We need the motor pinion for a handheld marble cutter saw, 60,000 a year. It drives the blade spindle's gear and brings 26,700 rpm down to 13,000.

Measure along the shaft from the front motor bearing, toward the blade.

- Shaft: 7.01 mm across, with a 2 x 2.6 mm Woodruff key centred at 6.5 mm that stands 0.8 mm proud. A retaining ring sits at 13 mm.
- Bearing: its turning inner ring is 14.4 mm across, with the seal outside that.
- Gear: 37 teeth, normal module 0.8, 20 degree pressure angle, 22 degree helix, centres 23.73 mm. Its teeth run from 3 to 12.5 mm. Its hand will follow yours.
- Case: the bore round the pinion is 21.5 mm across.

A pinched blade puts 4 N m on the spindle. Seen from the blade, the pinion turns anticlockwise, and its thrust must point toward the blade, which seats the bearing. The gears run in grease.

The centres and the gear leave 18 teeth: 2 × 23.73 × cos 22° / 0.8 − 37 = 18. The helix makes them act like 18 / cos³ 22° = 22.6 straight teeth, well over the 17 below which a hob undercuts.

A pinch puts 4 × 18 / 37 = 1.95 N m on the pinion, or 251 N at its 15.53 mm pitch circle. Turning anticlockwise seen from the blade, a right-hand driver thrusts toward the blade, with 251 × tan 22° = 101 N.

16MnCr5 is hobbed soft, then case-hardened: a hard skin for the teeth over a tough core. The teeth are 10.5 mm long and pass the gear's by 0.5 mm at each end, so the gear always bears on its full width.

A 12 mm hub fills the last 2.5 mm to the bearing. It touches only the inner ring, and it lies below the 13.5 mm root circle, so the hob runs out freely. The keyway leaves about 2.2 mm of steel under the roots. A 0.3 mm chamfer starts the hub onto the shaft.

The model, in CadQuery:

```python
"""Pinion. Z = 0 is its blade end; Z runs toward the motor, and the hub meets the front bearing at Z = 13."""

from math import acos, atan, cos, degrees, pi, radians, sin, tan
import cadquery as cq


def polar(r, angle):
    return r * cos(radians(angle)), r * sin(radians(angle))


MODULE = 0.8
PINION_TEETH = 18
HELIX = 22
BACKLASH = 0.06
FACE_MODULE = MODULE / cos(radians(HELIX))
PINION_Z = 24
INNER_Z = 37
LEAD_IN = 0.3
PINION_BORE, PINION_L, PINION_FACE, PINION_HUB = 7, INNER_Z - PINION_Z, 10.5, 12
PINION_KEY = (2, 2.6, 7, 1.8)


def toothed(teeth, turn=0):
    """The section of a 20 degree helical involute wheel with a tooth on +X, turned about Z."""
    pitch, pressure = FACE_MODULE * teeth / 2, atan(tan(radians(20)) / cos(radians(HELIX)))
    base, root, tip = pitch * cos(pressure), pitch - 1.25 * MODULE, pitch + MODULE
    involute = lambda r: tan(acos(base / r)) - acos(base / r)
    half = lambda r: degrees((pi * FACE_MODULE / 2 - BACKLASH) / (2 * pitch) + involute(pitch) - involute(max(r, base)))
    radii = [root + (tip - root) * k / 5 for k in range(6)]
    s = cq.Workplane("XY").transformed(rotate=(0, 0, turn)).moveTo(*polar(root, -half(root)))
    for a in (360 * k / teeth for k in range(teeth)):
        rise = [polar(r, a - half(r)) for r in radii]
        fall = [polar(r, a + half(r)) for r in radii[::-1]]
        s = (
            s.spline(rise[1:], includeCurrent=True)
            .threePointArc(polar(tip, a), fall[0])
            .spline(fall[1:], includeCurrent=True)
            .threePointArc(polar(root, a + 180 / teeth), polar(root, a + 360 / teeth - half(root)))
        )
    return s.close()


def helix_lead(teeth):
    return pi * FACE_MODULE * teeth / tan(radians(HELIX))


def keyway(bore, key):
    return bore / 2 + key[1] - key[3] + 0.2


teeth = PINION_TEETH
hand = 1
face = PINION_FACE
hub = PINION_HUB
length = PINION_L
bore = PINION_BORE
key = PINION_KEY

twist = hand * 360 * face / helix_lead(teeth)
wheel = toothed(teeth, -twist / 2).twistExtrude(face, twist)

result = (
    cq.Workplane("XY")
    .circle(hub / 2)
    .extrude(length)
    .union(wheel)
    .cut(cq.Workplane("XY").circle(bore / 2).extrude(length))
    .faces(">Z")
    .edges(cq.selectors.RadiusNthSelector(0))
    .chamfer(LEAD_IN)  # at the hub, which goes on first
    .cut(cq.Workplane("XY").box(keyway(bore, key), key[0], 2 * length, centered=(False, True, True)))
)
```
